- Carries one corner of a bench chiller and keeps it from sliding.
- The chiller's flat steel base must stand 32 mm above the bench, because cooling air enters from below.
- On the foot's axis the base has an M5 thread, from 0.6 to 3.5 mm above its underside. Below the base, nothing else stands within 19 mm of that axis. At the two rear feet the base's flat underside ends 9.5 mm behind the axis, where the sheet bends up.
- Load: 24.5 kg dry and 3.5 kg of water weigh 275 N. On an uneven bench two feet may carry it all, 137 N each.
- Room temperature, with drips of water and glycol.
- Four per chiller, 8,000 a year. There is no money for large moulds.

Natural rubber grips the bench and gives a little where it is uneven. At 32 mm high the piece needs only a small compression mould.

It narrows from 25 mm at the base to 20 mm at the sole, so it leaves the mould easily. A core from below, 11 mm widening to 12 mm, stops 6 mm short of the base. A screw and washer clamp that 6 mm seat through a 5.5 mm hole. With a 1 mm washer and a 5 mm head, the screw ends 20 mm above the bench and cannot scratch it.

The sole is the smallest section. Inside its 1.5 mm rounded edge a ring of 17.2 mm outside and 12 mm inside remains, 119 mm². On two feet that makes 137 / 119 = 1.2 MPa.

At the rear feet the 25 mm face reaches 3 mm past the flat of the base. Of its 467 mm², 434 mm² still bear, far more than at the sole.

The part in OpenSCAD (millimetres):

```openscad
// Foot, drawn upside down: z = 0 is the face against the base's underside, and the sole is at z = FOOT_H.

$fn = 96;

FOOT_H = 32;
FOOT_D = 25;
FOOT_SOLE = 20;
FOOT_SEAT = 6;
CLEAR = 5.5;  // M5

FILLET = 1.5;
STEPS = 16;

// lean of the outer wall, and centre of the fillet at its top
lean = atan((FOOT_D - FOOT_SOLE) / 2 / FOOT_H);
fillet_x = FOOT_SOLE / 2 + FILLET * tan(lean) - FILLET / cos(lean);
fillet_z = FOOT_H - FILLET;

module foot() {
    rotate_extrude()
        polygon(concat(
            [[CLEAR / 2, 0], [FOOT_D / 2, 0]],
            [for (i = [0 : STEPS])
                let (a = lean + (90 - lean) * i / STEPS)
                [fillet_x + FILLET * cos(a), fillet_z + FILLET * sin(a)]],
            // room for screw and washer
            [[6, FOOT_H], [5.5, FOOT_SEAT], [CLEAR / 2, FOOT_SEAT]]
        ));
}

foot();
```
